In a two-stage gearbox, this gear takes the motor's torque to the intermediate shaft at 2.08 to 1. Its mate has 25 left-hand teeth of normal module 1.25 at a 15.7° helix, is 18 mm wide, and runs 50 mm away. From the middle plane of the mesh, the inner ring of a bearing, 24.4 mm across, ends 16 mm ahead, and a circlip groove begins 8 mm behind. Between them the shaft is ground to 16.03 mm and holds a key 5 mm wide that stands 2 mm proud. A fixed plate with a 34 mm hole reaches to 10 mm ahead of the mesh plane. At peak the gear passes 54 N m, with 1.6 kN along the pitch circle and 450 N of thrust in either direction, in oil at up to 1,950 rpm. The yearly need is 1,500.

The ratio fixes 52 right-hand teeth, 70 mm over the tips. A face of 16 mm, 2 mm narrower than the mate, stays fully in mesh when the shafts sit up to 1 mm off. Peak load is 1,600 / (16 × 1.25) = 80 MPa before the tooth-form factor, and the teeth run constantly, so I use 16MnCr5, hobbed and case hardened.

The hub must reach the bearing through the fixed plate. At 30 mm it clears the 34 mm hole by 2 mm all round, and its last 2 mm drop to 24 mm, so that it touches only the bearing's inner ring.

The key alone would see about 300 MPa at peak. The bore is therefore ground to 16 mm for a tight seat 24 mm long, which I estimate to hold 100 N m; the broached keyway is the reserve.

The part in CadQuery (millimetres):

```python
"""First wheel. Its origin is on the axis, in the middle plane of the teeth; ahead, toward the bearing, is -Z."""

import math
import cadquery as cq

CENTRES = 50  # main axis to intermediate shaft
EDGE = 0.5  # lead-in chamfer and edge break
BEARINGS = {6202: (15, 35, 11, 21.4), 6203: (17, 40, 12, 24.4), 6204: (20, 47, 14, 28.6), 6205: (25, 52, 15, 33.6)}  # bore, outside, width, inner ring
FIRST_KEY = (5, 5, 16, 3, 2.3)
BACKLASH = 0.06
INPUT_PINION, FIRST_WHEEL = (1.25, 25, 0, -1), (1.25, 52, 0, 1)
HELIX = math.acos(FIRST_WHEEL[0] * (INPUT_PINION[1] + FIRST_WHEEL[1]) / (2 * CENTRES))
FIRST_MESH, FIRST_FACE = -38, 16  # middle of the teeth in the gearbox, along the shaft from the motor's flange face, and the teeth's width
PAD_FACE = -66  # the bearing's far end, from the same flange face
FIRST_BORE = 16
FIRST_HUB_D = 24
FIRST_FRONT = PAD_FACE + BEARINGS[6203][2]


def pitch_radius(gear):
    return gear[0] * gear[1] / 2 / math.cos(HELIX)


def tip_diameter(gear):
    return round(2 * (pitch_radius(gear) + gear[0] * (1 + gear[2])), 1)


def lead(gear):
    """Length of one turn of a tooth; negative for a left hand."""
    return gear[3] * math.tau * pitch_radius(gear) / math.tan(HELIX)


def tooth_gap(gear, start, width):
    """One helical involute gap; at the middle of the face a tooth stands on +X."""
    module, teeth, shift, _ = gear
    pressure = math.atan(math.tan(math.radians(20)) / math.cos(HELIX))
    pitch = pitch_radius(gear)
    base, root, rim = pitch * math.cos(pressure), pitch - module * (1.25 - shift), tip_diameter(gear) / 2 + 0.2
    half_tooth = (math.pi / 2 + 2 * shift * math.tan(math.radians(20))) / teeth - BACKLASH / (2 * pitch)

    def flank(radius):
        roll = math.acos(min(base / radius, 1))
        angle = math.pi / teeth - (half_tooth + math.tan(pressure) - pressure - math.tan(roll) + roll)
        return radius * math.cos(angle), radius * math.sin(angle)

    foot = root + 0.2 * module
    upper = [flank(foot + (rim - foot) * k / 5) for k in range(6)]
    lower = [(x, -y) for x, y in upper]
    return (
        cq.Workplane("XY", origin=(0, 0, start - 1))
        .transformed(rotate=(0, 0, 180 / teeth - 360 * (width / 2 + 1) / lead(gear)))
        .spline(upper)
        .lineTo(rim + 0.5, 0)
        .lineTo(*lower[-1])
        .spline(lower[::-1])
        .threePointArc((root, 0), upper[0])
        .close()
        .twistExtrude(width + 2, 360 * (width + 2) / lead(gear), combine=False)
    )


gear = FIRST_WHEEL
start = FIRST_FRONT - FIRST_MESH
face = FIRST_FACE
bore = FIRST_BORE
key = FIRST_KEY

end = face / 2
rim = cq.Workplane("XY").workplane(offset=-face / 2).circle(tip_diameter(gear) / 2).extrude(face).edges("%CIRCLE").chamfer(0.8)
collar = cq.Workplane("XY").workplane(offset=start + 2).circle(FIRST_HUB_D / 2 + 3).extrude(-face / 2 - start - 2).faces("<Z").edges().chamfer(EDGE)
hub = cq.Workplane("XY").workplane(offset=start).circle(FIRST_HUB_D / 2).extrude(2).faces("<Z").edges().chamfer(EDGE)

wheel = (
    rim.union(collar)
    .union(hub)
    .faces("<Z")
    .workplane(origin=(0, 0, start))
    .hole(bore)
    .edges(cq.selectors.RadiusNthSelector(0))
    .chamfer(EDGE)
)

keyway = cq.Workplane("XY").workplane(offset=start).rect(bore / 2 + key[4], key[0], centered=(False, True)).extrude(end - start)
wheel = wheel.cut(keyway)

gap = tooth_gap(gear, -face / 2, face).val()
gaps = cq.Workplane("XY").polarArray(0, 0, 360, gear[1]).eachpoint(lambda loc: gap.moved(loc))

result = wheel.cut(gaps)
```
